This part joins a soft leg to the body of a walking robot, tilted 4 degrees so that the foot stands outward. Take the middle of its upper face as datum, with x outward. Four upright nylon M4 bolts on a 30 mm square come down from the body, and their nuts, 7 mm across flats, should need no spanner. Two 2.6 mm pegs from above, at x 7.5, y ±15, fix its direction. The leg, 30 x 20 mm, buttons in from below with six soft studs of 4 mm at x 0 and ±11, y ±5, whose necks are 1.6 mm long. Two flat pillars, 6 x 3 mm with 4 mm wide tabs, hang at y ±11.8, and each may be pushed sideways with up to 2.6 N, 40 mm down. The leg carries up to 3.7 N. Eight a year are needed, for indoor use.

The studs' necks set the plate at 1.6 mm, with six 4 mm holes. It is printed solid in PLA on its upper face, so the nut seats and sockets grow upward without support.

The bolts stay upright while the plate tilts, so each nut seat is a 9.8 mm boss turned square to its bolt. Otherwise the nut would bear on one edge. A hexagonal pocket 1.8 mm deep holds the nut while the bolt is driven from above. The plate is 41 mm square, which just contains these bosses.

A pillar pushed at its tip brings up to 2.6 N × 40 mm = 104 N mm to its root, too much to leave to a thin tab in a 1.6 mm plate. A socket 4 mm deep with 1.6 mm walls therefore surrounds each pillar's top, open on the leg's side so that the leg keeps its room. The peg holes are 3 mm, for 0.2 mm play all round.

CAD program (CadQuery, mm):

```python
"""Corner adapter."""

import math
import cadquery as cq

LEAD_IN = 0.4
M4_CLEAR = 4.5
SLOT_PLAY = 0.2  # each side, where a piece is pushed into a printed slot
PAD = 38
BOLT_PITCH = 30
LEG_D = 20
STUD_GRID = (11, 10, 3, 2)
STUD_D = 4
ADAPTER, ADAPTER_R, ADAPTER_T = 41, 4, 1.6
NUT_AF = 7
SEAT_D = 9.8
SEAT_H = 0.6
NUT_POCKET = 1.8
PILLAR_W = 6
PILLAR_T = 3
PILLAR_TAB = (4, 2.6)
PILLAR_PLAY = 0.3
SOCKET_H, SOCKET_WALL = 4, 1.6  # round the top of each pillar
PILLAR_Y = LEG_D / 2 + PILLAR_PLAY + PILLAR_T / 2
TILT = 4  # the adapter's angle
PEG_X = 7.5
PEG_D = 2.6


def about(half, middle=0):
    return middle - half, middle + half


def corners(x, y):
    return [(i * x, j * y) for i in (-1, 1) for j in (-1, 1)]


BOLTS, PEGS = corners(BOLT_PITCH / 2, BOLT_PITCH / 2), [(PEG_X, y) for y in about(BOLT_PITCH / 2)]


def on_adapter(points):
    """Where upright bolts or pegs pass the top of a splayed adapter."""
    stretch = 1 / math.cos(math.radians(TILT))
    return [cq.Location((x * stretch, y, 0), (0, TILT, 0)) for x, y in points]


plate = (
    cq.Workplane("XY")
    .workplane(offset=-ADAPTER_T)
    .rect(ADAPTER, ADAPTER)
    .extrude(ADAPTER_T)
    .edges("|Z")
    .fillet(ADAPTER_R)
)
studs = (
    cq.Workplane("XY")
    .workplane(offset=-ADAPTER_T)
    .rarray(*STUD_GRID)
    .circle(STUD_D / 2)
    .extrude(ADAPTER_T)
)
tabs = (
    cq.Workplane("XY")
    .workplane(offset=-ADAPTER_T)
    .pushPoints([(0, y) for y in about(PILLAR_Y)])
    .rect(PILLAR_TAB[0] + 2 * SLOT_PLAY, PILLAR_T + 2 * SLOT_PLAY)
    .extrude(ADAPTER_T)
)
plate = plate.cut(studs).cut(tabs)

# the pillars' sockets, open toward the leg
pocket = (PILLAR_W + 2 * SLOT_PLAY, 2 * PILLAR_Y + PILLAR_T + 2 * SLOT_PLAY)
under = cq.Workplane("XY").workplane(offset=-ADAPTER_T)
sockets = (
    under.rect(*[size + 2 * SOCKET_WALL for size in pocket])
    .extrude(-SOCKET_H)
    .edges("|Z")
    .fillet(1)
    .cut(under.rect(*pocket).extrude(-SOCKET_H))
    .cut(under.rect(PAD, 2 * PILLAR_Y - PILLAR_T).extrude(-SOCKET_H))
)
plate = plate.union(sockets)

# nut seats, square to the bolts
seat_z = -ADAPTER_T - SEAT_H - NUT_POCKET
base = cq.Workplane("XY", origin=(0, 0, seat_z))
seat = base.circle(SEAT_D / 2).extrude(NUT_POCKET + SEAT_H + ADAPTER_T / 2)
bore = (
    base.circle(M4_CLEAR / 2)
    .extrude(4 * ADAPTER_T)
    .union(base.polygon(6, NUT_AF / math.cos(math.pi / 6)).extrude(NUT_POCKET))
)
lead_in = cq.Solid.makeCone(
    NUT_AF / 2 + LEAD_IN, NUT_AF / 2 - LEAD_IN, 2 * LEAD_IN, pnt=cq.Vector(0, 0, seat_z)
)
for bolt in on_adapter(BOLTS):
    plate = (
        plate.union(cq.Workplane(obj=seat.val().moved(bolt)))
        .cut(cq.Workplane(obj=bore.val().moved(bolt)))
        .cut(cq.Workplane(obj=lead_in.moved(bolt)))
    )

peg_hole = cq.Workplane("XY").circle(PEG_D / 2 + SLOT_PLAY).extrude(1.5 * ADAPTER_T, both=True)
for peg in on_adapter(PEGS):
    plate = plate.cut(cq.Workplane(obj=peg_hole.val().moved(peg)))

result = plate
```
